100,000 a year of an axle that turns both driven wheels of a small toy and carries the crown gear that drives them.

Positions along the axle, from its middle:
- Wheels: plastic, centred at ±15 mm, blind bores of 1.94 whose floors lie at ±16.8. They are pressed on.
- Bearings: plastic, bore 2.2, centred at ±9.5, 1.6 wide.
- Crown gear: plastic, bore 2.34, from -8.45 to -3.84, its teeth toward the middle. It is pressed on from the minus end before the wheel, and must stop at -3.84 for the teeth to mesh.
- A drive shaft ends 3 mm above the axle's centre, at the middle.

Loads:
- 37 N upward at each wheel when the toy is pressed down with the wheels pointing ahead; more on one of them when they are turned across the toy.
- Torque up to 61 mN m.

Assembly is by hand press. The gear's bore must not be scraped on its way to its seat.

Pressing to a stop gives the gear its place without a gauge, so the axle needs a shoulder. It is headed from 2 mm C10C wire, which forms seat and collar in two blows without cutting.

The gear's seat is 2.4 mm thick, so the 2.34 mm bore slides untouched over the 2 mm end and grips only at the last. A cone 0.5 mm long leads onto the seat. The collar, 3.4 mm across and 0.8 thick, stops the gear at -3.84 mm and stays well below the drive shaft.

The axle is 33.6 mm long, so its ends meet the floors of both wheels' bores and set the track.

On plain seats the presses miss the torque. Fresh, the gear's press of 0.06 mm gives about 18 MPa over 3.9 mm, and at a friction of 0.2 it holds 0.2 × 18 × π × 2.4² / 2 × 3.9 = 127 mN m. But plastic creeps: with a third of the pressure left it holds about 42 of the 61 mN m, and the wheels' presses slacken likewise. So all three seats have straight knurls with a pitch of 0.3 mm, rolled after heading, the gear's seat in a pass of its own: from 11.3 to 16.3 mm on either side of the middle, 2.1 mm over the crests, and on the gear's seat from -7.85 to -4.14, 2.5 mm over the crests. The gear's bore still passes the end's knurl untouched.

The crests bite 0.08 mm into the bores, so that the presses no longer hold by friction alone. The gear's 25 crests bear the torque with 61 / (25 × 0.08 × 3.71 × 1.21) = 6.8 MPa on their flanks. A wheel's 21 crests, even if that wheel takes all of it, bear 61 / (21 × 0.08 × 5 × 1.01) = 7.2 MPa. Plastics for such gears and wheels yield at 25 MPa or more.

The wheel's force acts 5.5 mm outside the bearing's middle: 37 × 5.5 / 0.785 = 259 MPa in bending. Torsion adds at most 39 MPa. That is close to soft wire's yield, so drawn wire is needed, and a press test, also with the wheels turned across the toy, has to confirm it. The wheels' knurls are 1.9 mm across their valleys but lie further out, and see less: 37 × 3.7 / 0.673 = 203 MPa in bending.

The part in FreeCAD (millimetres):

```python
"""Drive axle, along z. z = 0 is its minus end, 16.8 mm from the middle; +z points to the plus end."""

import math

import FreeCAD as App
import Part
from FreeCAD import Vector

THIN = 1.6
WHEEL_W = 6
TRACK = 30
BEARING_X = 9.5
SHAFT_D = 2
SHAFT_END = 0.2
TURRET_PINION = (0.6, 10, 0.3)
SHAFT_COLLAR_D, SHAFT_COLLAR_T, CROWN_SEAT_D, HUB_CAP = 3.4, 0.8, 2.4, 1.2
AXLE_L = TRACK + WHEEL_W - 2 * HUB_CAP


def turned(points):
    """A profile of (radius, height) turned about z."""
    outline = [Vector(r, 0, h) for r, h in points]
    face = Part.Face(Part.makePolygon(outline + outline[:1]))
    return face.revolve(Vector(0, 0, 0), Vector(0, 0, 1), 360)


def crown_reach(pinion):
    """How far the tips and the roots of a crown gear's teeth lie from its pinion's axis."""
    module, teeth, shift = pinion
    return module * (teeth / 2 + shift - 1), module * (teeth / 2 + shift + 1.1)


AXLE_HUB = BEARING_X - THIN / 2 - 0.25


def headed(length, steps):
    """The profile (radius, height) of a shaft with chamfered ends, and with steps of (diameter, height) between them."""
    r, c = SHAFT_D / 2, SHAFT_END
    return [(0, 0), (r - c, 0), (r, c), *((d / 2, z) for d, z in steps), (r, length - c), (r - c, length), (0, length)]


def collar(z):
    return [(SHAFT_COLLAR_D, z), (SHAFT_COLLAR_D, z + SHAFT_COLLAR_T), (SHAFT_D, z + SHAFT_COLLAR_T)]


def knurl(d, crests, start, end):
    """A length of the axle, d thick before rolling, with straight crests and the valleys between them."""
    points = []
    for k in range(2 * crests):
        r = d / 2 + KNURL_RISE * (-1) ** k
        angle = math.pi * k / crests
        points.append(Vector(r * math.cos(angle), r * math.sin(angle), start))
    return Part.Face(Part.makePolygon(points + points[:1])).extrude(Vector(0, 0, end - start))


CROWN_START = AXLE_L / 2 - AXLE_HUB
CROWN_STOP = AXLE_L / 2 - crown_reach(TURRET_PINION)[1]
AXLE_PROFILE = headed(AXLE_L, [(SHAFT_D, CROWN_START), (CROWN_SEAT_D, CROWN_START + 0.5), (CROWN_SEAT_D, CROWN_STOP), *collar(CROWN_STOP)])
KNURL_RISE = 0.05  # rolling lifts the crests so far, and sinks the valleys as much
# Wheel, crown gear, wheel: diameter before rolling, number of crests, start and end
AXLE_KNURLS = [(SHAFT_D, 21, 0.5, 5.5), (CROWN_SEAT_D, 25, CROWN_START + 0.6, CROWN_STOP - 0.3), (SHAFT_D, 21, AXLE_L - 5.5, AXLE_L - 0.5)]

axle = turned(AXLE_PROFILE)
for d, _, start, end in AXLE_KNURLS:
    axle = axle.cut(Part.makeCylinder(d, end - start, Vector(0, 0, start)))  # the plain lengths give way to knurled ones
axle = axle.multiFuse([knurl(*sizes) for sizes in AXLE_KNURLS])

result = axle
Part.show(result)
```
